- Closes the back of a computer case and holds two 80 mm fans (holes 71.5 apart) and the power supply's face.
- Datum: middle of the case's lower front edge; x right, y back, z up; mm.
- Body: sides' inner faces x ±213.8, sloping in above z 156 to ±212.2, floor z 1.2, rims' tops z 175.8 with edges at x ±203. Fixing holes at y 591: sides z 15, 80, 145; floor x -190, -105, -20, 95.
- Cover: rear skirt's inside at y 598.8.
- A separate card panel stands recessed at y 579.5 to 580.7. It runs from the left side to x 121.5 up to z 67, and left of x -45 up to z 125.85. The wall stays open there, but the step at x -45 must be closed. Left of the step the panel's lip lies against the wall's inside from z 125.85 to 138.35, and is spot-welded to it.
- Cards drop in from above, as far back as y 590.
- Supply: 86 wide, 150 high, lower left corner x 123.5, z 5.5; standard 6-32 screws. The floor carries it, and it earths the wall.
- 3,000 a year.

I make it a pan of 1.2 galvanised sheet with its face at y 598.3, 0.5 inside the cover's skirt. It stays bare, because the supply earths the whole case through it. Side and bottom flanges point forward and meet the body's holes. The top flange is only 8 deep, so cards pass it.

The fans must fit between the step at x -45 and the supply at 123.5. At x -1 and 80 they span -41 to 120, which leaves about 4 at each end. Each gets 120 square holes of 5, 3,000 mm² in all, small enough to keep fingers out. Their screw holes are countersunk.

One large window clears the card panel. From its edge I fold a cheek inward at x -45, which ends 0.2 behind the panel and closes the step with metal that would otherwise be scrap. Above the cards, 96 square vents of 4.5 let more air out. Turret punch and brake make all of it.

CAD program (FreeCAD, mm):

```python
"""Rear wall."""

import math
import FreeCAD as App
import Part
from FreeCAD import Vector

T, R = 1.2, 1.2                         # thickness and inside bend radius
BEND = T + R
M3_CLEAR = 3.4
FAN_CLEAR = 5.2
SINK_FAN = (6.6, FAN_CLEAR)
SINK_RIVET = (6, 3.3, 120)
SIDES = (-1, 1)
WIDTH = 430
HEIGHT = 177
DEPTH = 600
COVER_GAP = 0.5                         # between the cover's skirt and this wall
INNER, REAR = WIDTH / 2 - T, DEPTH - T - COVER_GAP
RIM_TOP = HEIGHT - T
RIM_EDGE = 203
WALL_FLANGE = 14
WALL_FLANGE_Z = (4, 156)
GRILLE = 5
GRILLE_PITCH = 6.2
REAR_GRILLE = (12, 39)
REAR_RIM, PANEL_Y = 8, 579.5
BOARD_T = 1.6
STANDOFF = 6.35
DECK_Z = 9.6
BOARD_Z = DECK_Z + STANDOFF + BOARD_T
PANEL_RIGHT = 121.5
PANEL_SPLIT = -45
SHELF_Z = 67
PANEL_SCREW_X = (-190, -105, -20, 95)
RELIEF = 1.5
CARD_SEAT, CARD_TAB = 3.4, 104.9        # PCIe: a seated card's fingers over the board, and its tab over their ends
LEDGE_Z = BOARD_Z + CARD_SEAT + CARD_TAB
SLOT_PITCH = 20.32
SLOTS = 8
LAST_SLOT = -58
SLOT_X = [LAST_SLOT - SLOT_PITCH * i for i in range(SLOTS)]
SUPPLY_AT = (123.5, 5.5)                # corner of its face, 86 x 150
SUPPLY_HOLES = [(80, 6), (80, 144), (16, 6), (6, 120)]      # 6-32
SUPPLY_WINDOW = [(5, 11), (80, 11), (80, 139), (13, 139), (13, 113), (5, 113)]
FAN_HOLES = 71.5
FAN_X = (-1, 80)
FAN_Z = 110
VENT, VENT_PITCH, VENTS, VENTS_AT = 4.5, 6, (24, 4), (-126, 151)
REAR_RIVET_Y, REAR_RIVET_Z, SILL_Z = 591, (15, 80, 145), 9

FAN_SCREWS = [(x + a * FAN_HOLES / 2, FAN_Z + b * FAN_HOLES / 2) for x in FAN_X for a in SIDES for b in SIDES]     # x, z

X, Y, Z = Vector(1, 0, 0), Vector(0, 1, 0), Vector(0, 0, 1)


def mirrored(points):
    """A section from its right half, which is given from the middle outward."""
    return [(-x, y) for x, y in reversed(points)] + points


def grille(pitch, count, radius):
    """The centres of a field of square holes, less those that lie beyond the radius."""
    steps = [(i - (count - 1) / 2) * pitch for i in range(count)]
    return [(x, y) for x in steps for y in steps if math.hypot(x, y) < radius]


def supply(points):
    """Points on the face of the supply, moved to its place on the wall."""
    return [(SUPPLY_AT[0] + x, SUPPLY_AT[1] + z) for x, z in points]


def prism(points, direction):
    """A closed outline, extruded."""
    return Part.Face(Part.makePolygon(points + points[:1])).extrude(direction)


def fold(solid, axis):
    """Round the bends between the web and its flanges, which run along the axis."""
    for y, radius in ((REAR - T, R), (REAR, BEND)):
        edges = [e for e in solid.Edges
                 if all(abs(v.Y - y) < 1e-4 for v in e.Vertexes)
                 and abs(e.tangentAt(e.FirstParameter).dot(axis)) > 0.99]
        solid = solid.makeFillet(radius, edges)
    return solid


def square(side, x, z):
    """A square hole through the web, by its centre."""
    return Part.makeBox(side, T, side, Vector(x - side / 2, REAR - T, z - side / 2))


def end_wall():
    """A pan that closes the body: its outside is at y = REAR, and its four flanges point forward."""
    tip, top_tip = REAR - (WALL_FLANGE - T / 2 + 0.1), REAR - REAR_RIM
    section = [(tip, T), (REAR, T), (REAR, RIM_TOP), (top_tip, RIM_TOP),
               (top_tip, RIM_TOP - T), (REAR - T, RIM_TOP - T), (REAR - T, 2 * T), (tip, 2 * T)]
    rims = fold(prism([Vector(0.5 - RIM_EDGE, y, z) for y, z in section], X * (2 * (RIM_EDGE - 0.5))), X)
    outside = mirrored([(INNER, REAR), (INNER, tip)])
    inside = mirrored([(INNER - T, REAR - T), (INNER - T, tip)])
    flanges = fold(prism([Vector(x, y, WALL_FLANGE_Z[0]) for x, y in outside + inside[::-1]],
                         Z * (WALL_FLANGE_Z[1] - WALL_FLANGE_Z[0])), Z)
    web = Part.makeBox(2 * (INNER - BEND), T, RIM_TOP - T - 2 * BEND,
                       Vector(BEND - INNER, REAR - T, T + BEND))
    return rims.fuse(flanges).fuse(web)


left, right, root = SLOT_X[-1] - 8, PANEL_RIGHT - 3, PANEL_SPLIT + R
low, high = SHELF_Z - 2, LEDGE_Z - 2
field = grille(GRILLE_PITCH, *REAR_GRILLE)

right_rivets = [Part.makeCylinder(SINK_RIVET[1] / 2, T, Vector(INNER - T, REAR_RIVET_Y, z), X)
                for z in REAR_RIVET_Z]
# The left middle hole takes a screw, which holds the card panel too
left_rivets = [Part.makeCylinder(SINK_RIVET[1] / 2, T, Vector(-INNER, REAR_RIVET_Y, z), X)
               for z in (REAR_RIVET_Z[0], REAR_RIVET_Z[2])]
left_screw = Part.makeCylinder(M3_CLEAR / 2, T, Vector(-INNER, REAR_RIVET_Y, REAR_RIVET_Z[1]), X)
panel_screws = [Part.makeCylinder(M3_CLEAR / 2, T, Vector(x, REAR_RIVET_Y, T), Z) for x in PANEL_SCREW_X]

fan_screws = []
for x, z in FAN_SCREWS:
    at = Vector(x, REAR, z)
    fan_screws.append(Part.makeCylinder(SINK_FAN[1] / 2, T, at, -Y))
    fan_screws.append(Part.makeCone(SINK_FAN[0] / 2, 0, SINK_FAN[0] / 2, at, -Y))      # 90 degrees

window = prism([Vector(x, REAR, z) for x, z in [
    (left, SILL_Z), (right, SILL_Z), (right, low), (root, low), (root, high - RELIEF),
    (root + T, high - RELIEF), (root + T, high), (left, high)]], Y * -T)
openings = [prism([Vector(x, REAR, z) for x, z in supply(SUPPLY_WINDOW)], Y * -T)]
openings += [Part.makeCylinder(2, T, Vector(x, REAR, z), -Y) for x, z in supply(SUPPLY_HOLES)]
openings += [square(GRILLE, fan + x, FAN_Z + z) for fan in FAN_X for x, z in field]
openings += [square(VENT,
                    VENTS_AT[0] + (i - (VENTS[0] - 1) / 2) * VENT_PITCH,
                    VENTS_AT[1] + (j - (VENTS[1] - 1) / 2) * VENT_PITCH)
             for i in range(VENTS[0]) for j in range(VENTS[1])]

# A cheek, folded in from the window, closes the step at x -45 beside the card panel
centre = Vector(root, REAR - BEND, low)
diagonal = Vector(-math.sqrt(0.5), math.sqrt(0.5), 0)
outer = Part.Arc(Vector(root, REAR, low), centre + diagonal * BEND,
                 Vector(PANEL_SPLIT - T, REAR - BEND, low)).toShape()
inner = Part.Arc(Vector(PANEL_SPLIT, REAR - BEND, low), centre + diagonal * R,
                 Vector(root, REAR - T, low)).toShape()
tongue = Part.makePolygon([
    Vector(PANEL_SPLIT - T, REAR - BEND, low),
    Vector(PANEL_SPLIT - T, PANEL_Y + T + 0.2, low),
    Vector(PANEL_SPLIT, PANEL_Y + T + 0.2, low),
    Vector(PANEL_SPLIT, REAR - BEND, low),
])
lap = Part.makePolygon([
    Vector(root, REAR - T, low),
    Vector(root + T, REAR - T, low),
    Vector(root + T, REAR, low),
    Vector(root, REAR, low),
])
outline = Part.Wire([outer] + tongue.Edges + [inner] + lap.Edges)
cheek = Part.Face(outline).extrude(Z * (high - RELIEF - low))

wall = end_wall().cut(window).fuse(cheek).removeSplitter()
wall = wall.cut(right_rivets + left_rivets + [left_screw] + panel_screws)
wall = wall.cut(fan_screws)
wall = wall.cut(openings)

result = wall
Part.show(result)
```
